Six shoes guide a slowly turning bronze ring in a welding head. Design one; 1,200 are needed a year. Heights are from the housing floor that it stands on, angles from the shoe's middle, about the ring's axis.

1. The ring has a track of 50 mm mean radius, 7 mm wide, open downward: mouth at height 2.0, floor at 4.5. The shoe sets the ring's radial position, with about 0.1 mm of play a side.
2. The ring has an 80 mm gap, so its track leaves each shoe and comes back on every turn.
3. Shoes stand 40° apart. The housing will be pocketed 1.7 mm deep to suit the shoe.
4. An M2 screw comes up from below at -4°.
5. At +8° the shoe guides a 4.4 mm plunger. Its 5.2 mm flange has its top at height 0.2 and must stop after rising 0.8 mm.
6. It runs dry and warms by up to 80 K.

Dry sliding on bronze points to PTFE, milled from sheet. The shoe is an arc 6.8 mm wide on the 50 mm radius, which gives 0.1 mm a side in the track. It is 4.3 mm high and stays 0.2 mm under the track's floor, so it guides the ring without lifting it.

PTFE grows about 0.12 mm per metre and kelvin. I keep the shoe to 32 mm, so 80 K adds only 0.3 mm. Both ends are full half rounds, and the returning track finds them as a lead-in.

The plunger runs in a 4.5 mm bore. Below it a 5.3 mm counterbore reaches height 1.0, where its step stops the flange after 0.8 mm. That leaves 0.75 mm of wall beside the flange. The screw's M2 thread runs straight through, on the other side of the middle, 10.5 mm from the plunger.

The part in build123d (millimetres):

```python
"""Guide shoe. Built about the ring's axis, its middle toward +X; the housing floor, height 0 in the brief, is at z = -10. Its round ends lead the ring's track back on."""

from math import cos, radians, sin
from build123d import *

FLOOR_Z = -10
RING_Z = -8
TRACK_R, TRACK_W, TRACK_DEPTH, TRACK_PLAY = 50, 7, 2.5, 0.1
SHOE_ARC = 29
SHOE_GAP = 0.2
SHOE_W = TRACK_W - 2 * TRACK_PLAY
SHOE_SCREW_ANGLE = -4
SHOE_PLUNGER_ANGLE = 8
PLUNGER_D = 4.4
PLUNGER_FLANGE = (5.2, 0.8)
PLUNGER_SEAT_Z = -10.6
PLUNGER_LIFT = 0.8
FLANGE_POCKET = 5.3


def polar(r, angle, centre=(0, 0)):
    return (centre[0] + r * cos(radians(angle)), centre[1] + r * sin(radians(angle)))


def cylinders(points, d, start, end, plane=Plane.XY, mode=Mode.SUBTRACT):
    """Holes, or with Mode.ADD bosses, from start to end along the plane's normal."""
    with Locations(*[plane.location * Location((*p, (start + end) / 2)) for p in points]):
        Cylinder(d / 2, abs(end - start), mode=mode)


def layer(sketch, start, end, mode=Mode.ADD, plane=Plane.XY):
    extrude(plane.offset(start).location * sketch, amount=end - start, dir=plane.z_dir, mode=mode)


def shoe_outline(width, arc, angle=0):
    with BuildSketch() as sketch:
        SlotArc(Edge.make_three_point_arc(*(polar(TRACK_R, angle + k * arc / 2) for k in (-1, 0, 1))), width)
    return sketch.sketch


top, plunger = RING_Z + TRACK_DEPTH - SHOE_GAP, [polar(TRACK_R, SHOE_PLUNGER_ANGLE)]
with BuildPart() as part:
    layer(shoe_outline(SHOE_W, SHOE_ARC), FLOOR_Z, top)
    cylinders([polar(TRACK_R, SHOE_SCREW_ANGLE)], 2, FLOOR_Z, top)
    cylinders(plunger, PLUNGER_D + 0.1, FLOOR_Z, top)
    cylinders(plunger, FLANGE_POCKET, FLOOR_Z, PLUNGER_SEAT_Z + PLUNGER_FLANGE[1] + PLUNGER_LIFT)

result = part.part
```
